The front of a low warehouse vehicle needs a top cover that continues the deck at z 265 mm, holds an operator panel and two radio antennas that must not sit behind metal; 300 are built a year. From the vehicle's middle and the floor, with the front at −y, the deck ends at y −360, a steel flange with its underside at z 258 offers screw places at x 0 and ±200, y −342, the top of a support plate lies at z 251, from y −365 to −432 and in the corners to −493, and the end cover's inner faces are at x ±297 and y −497. The panel stands in an opening of that cover, which widens from x ±178 at z 164 to x ±220 at the cover's top edge, z 255. The panel is 350 × 108 × 8 mm, leans back 25° with its lower front edge at y −499, z 166, takes four M3 screws from behind at x ±168.5, 18 and 88 mm up its face, and needs access behind it; the antennas are 36 mm across at x ±212, y −431, each with a 46 mm flange that sticks to the top cover from below, and a person of 80 kg may step on top.

Radio waves must pass, so the hood is plastic: black ABS with a 3.5 mm wall. I mould it, because forming a sheet would give the shell but neither ribs nor screw tabs.

It stays 1 mm inside the end cover at its lowest edge, z 158, and 2.6 mm along its rim at z 251, and 1° of draft lets it leave the mould upward. Ribs 2 mm thick, 30 mm apart, stand on the support plate. A heel on two of them, over 60 mm, presses with 785 N / 240 mm² = 3.3 MPa. The ribs stop short of the panel and the antennas.

In front a console drops to z 158. Its seat leans back 25° between two facets at 45°, and faces upward enough to need no slide. A large opening lets the panel's units through. The panel's four screw holes lie across the mould's pull, so they are drilled afterwards.

Three tabs reach under the steel flange and take M4 inserts. Two holes let the antennas come up flush.

CAD program (FreeCAD, mm):

```python
"""Front hood."""

import math
import FreeCAD as App
import Part
from FreeCAD import Vector

SIDES = (-1, 1)
UP = Vector(0, 0, 1)
RIGHT = Vector(1, 0, 0)
CLEAR = {3: 3.4}
HALF_W, HALF_L, CORNER_R = 300, 500, 55
DECK_Z = 265
SKIN = 3
SEAM_GAP = 1
CUTOUT_X = (178, 220)
DECK_END = 360
HOOD_WALL, HOOD_PLAY, HOOD_DRAFT, HOOD_RIM_Z, CONSOLE_Z = 3.5, 1, 1, 251, 158
HOOD_BEVEL, HOOD_TABS, HOOD_TAB_Y = 8, (-200, 0, 200), 342
HOOD_RIB_T, HOOD_RIBS = 2, range(-270, 271, 30)
BEARER_Y = (365, 432)
ANTENNA_X, ANTENNA_Y, ANTENNA_D = 212, -431, 36
PANEL_LEAN, PANEL_Y, PANEL_Z = 25, -499, 166
BEZEL_W = 350
BEZEL_T = 8
FIELD_V = 53
SEAT_U = BEZEL_W / 2 + 2
UNDER_DECK = DECK_Z - SKIN
CROSS_T = 4
TAB_TOP = UNDER_DECK - CROSS_T


def about(middle, length):
    return middle - length / 2, middle + length / 2


def block(xs, ys, zs):
    return Part.makeBox(xs[1] - xs[0], ys[1] - ys[0], zs[1] - zs[0], Vector(xs[0], ys[0], zs[0]))


def prism(points, way):
    return Part.Face(Part.makePolygon(points + points[:1])).extrude(way)


def both_sides(points):
    return [*points, *[(-p[0], *p[1:]) for p in points[::-1]]]


def trapezoid(half_widths, heights):
    return both_sides(list(zip(half_widths, heights)))


def window(xs, ys, r, z):
    """A rectangle with rounded corners at this height."""
    (x0, x1), (y0, y1) = xs, ys
    return Part.Wire([
        Part.makeCircle(r, Vector(x1 - r, y1 - r, z), UP, 0, 90),
        Part.makeLine(Vector(x1 - r, y1, z), Vector(x0 + r, y1, z)),
        Part.makeCircle(r, Vector(x0 + r, y1 - r, z), UP, 90, 180),
        Part.makeLine(Vector(x0, y1 - r, z), Vector(x0, y0 + r, z)),
        Part.makeCircle(r, Vector(x0 + r, y0 + r, z), UP, 180, 270),
        Part.makeLine(Vector(x0 + r, y0, z), Vector(x1 - r, y0, z)),
        Part.makeCircle(r, Vector(x1 - r, y0 + r, z), UP, 270, 360),
        Part.makeLine(Vector(x1, y0 + r, z), Vector(x1, y1 - r, z)),
    ])


def drafted(xs, ys, r, z, height, taper):
    """A rounded block that narrows by taper from z on; a negative height goes down."""
    inset = abs(height) * math.tan(math.radians(taper))
    end = window((xs[0] + inset, xs[1] - inset), (ys[0] + inset, ys[1] - inset), r - inset, z + height)
    return Part.makeLoft([window(xs, ys, r, z), end], True, True)


def top_edges(shape):
    return max(shape.Faces, key=lambda f: f.CenterOfMass.z).Edges


# The hood is drawn at the rear
END = App.Placement(Vector(0, 0, 0), App.Rotation(UP, 180))
PANEL = END * App.Placement(Vector(0, PANEL_Y, PANEL_Z), App.Rotation(RIGHT, 90 - PANEL_LEAN))


def hood_body(wall=0):
    """A hood's outer form at the rear, or with wall the room inside it."""
    inset = SKIN + HOOD_PLAY + wall
    half_w, half_l = HALF_W - inset, HALF_L - inset
    body = drafted((-half_w, half_w), (-half_l, half_l), CORNER_R - inset,
                   CONSOLE_Z, DECK_Z - wall - CONSOLE_Z, HOOD_DRAFT)
    body = body.makeChamfer(HOOD_BEVEL - 0.6 * wall, top_edges(body))
    if not wall:
        body = body.makeFillet(4, top_edges(body))
    low, high = CONSOLE_Z - 10, DECK_Z + 10
    y_low, y_high = [DECK_END + SEAM_GAP / 2 + wall + (z - HOOD_RIM_Z) * math.tan(math.radians(HOOD_DRAFT))
                     for z in (low, high)]
    rear = prism([Vector(-HALF_W, y, z) for y, z in
                  ((y_low, low), (HALF_L, low), (HALF_L, high), (y_high, high))], Vector(2 * HALF_W, 0, 0))
    return body.common(rear)


def console_recess(wall=0):
    """The leaning seat of the panel between its two facets."""
    seat = SEAT_U + wall * math.tan(math.radians(22.5))
    points = trapezoid((seat, seat + 90), (-BEZEL_T - wall, 90 - BEZEL_T - wall))
    recess = prism([Vector(u, -160, w) for u, w in points], Vector(0, 320, 0))
    return recess.transformed(PANEL.toMatrix())


def hood_skin():
    """All that a hood encloses, down to the parting of its mould."""
    tabs = [drafted((x - 12, x + 12), (HOOD_TAB_Y - 10, DECK_END + 3), 2,
                    TAB_TOP, CONSOLE_Z - TAB_TOP, -HOOD_DRAFT / 2) for x in HOOD_TABS]
    return hood_body().cut(console_recess()).fuse(tabs).removeSplitter()


def hood_ribs():
    """They run fore and aft, and stand on the support plate. In the front hood they run through to the rim in the corners, and stop short of the panel and the antennas."""
    clear = ANTENNA_D / 2 + 7
    ribs = []
    for x in HOOD_RIBS:
        beside = abs(x) - ANTENNA_X
        end = HALF_L if beside > clear else BEARER_Y[1] if beside < -clear else -ANTENNA_Y - clear
        ribs.append(drafted(about(x, HOOD_RIB_T), (DECK_END, end), 0.5,
                            HOOD_RIM_Z, DECK_Z - HOOD_RIM_Z, -HOOD_DRAFT / 2))
    return ribs


def hood():
    room = hood_body(HOOD_WALL).cut(console_recess(HOOD_WALL)).cut(hood_ribs())
    shell = hood_skin().cut(room)
    # Three tabs reach under the steel flange
    tab_under = TAB_TOP - HOOD_WALL
    shell = shell.cut(block((-HALF_W, HALF_W), (0, DECK_END + SEAM_GAP / 2), (CONSOLE_Z, tab_under)))
    feet = [Vector(x, HOOD_TAB_Y, HOOD_RIM_Z) for x in HOOD_TABS]
    shell = shell.fuse([Part.makeCone(5, 5.1, tab_under - HOOD_RIM_Z, p) for p in feet]).removeSplitter()
    return shell.cut([Part.makeCylinder(5 / 2, TAB_TOP - HOOD_RIM_Z, p) for p in feet])


def console_outline():
    """All of the front hood that reaches below its rim, seen from ahead."""
    return [Vector(x, HALF_L, z) for x, z in trapezoid([x + 14 for x in CUTOUT_X], (CONSOLE_Z, HOOD_RIM_Z))]


def front_hood_moulding():
    below_rim = block((-HALF_W, HALF_W), (0, HALF_L), (CONSOLE_Z, HOOD_RIM_Z))
    below_rim = below_rim.cut(prism(console_outline(), Vector(0, -80, 0)))
    shell = hood().cut(below_rim)
    opening = prism([Vector(u, v, -BEZEL_T) for u, v in trapezoid((162, 159), (-20, 102))],
                    Vector(0, 0, -HOOD_WALL))
    shell = shell.cut(opening.transformed(PANEL.toMatrix()))
    antennas = [Part.makeCone(ANTENNA_D / 2 + 0.3, ANTENNA_D / 2 + 0.2, HOOD_WALL,
                              Vector(s * ANTENNA_X, -ANTENNA_Y, DECK_Z - HOOD_WALL)) for s in SIDES]
    return shell.cut(antennas)


bezel_screws = [
    Part.makeCylinder(CLEAR[3] / 2, HOOD_WALL,
                      Vector(su * 337 / 2, FIELD_V + sv * 70 / 2, -BEZEL_T - HOOD_WALL)).transformed(PANEL.toMatrix())
    for su in SIDES for sv in SIDES
]

result = front_hood_moulding().cut(bezel_screws).removeSplitter()
Part.show(result)
```
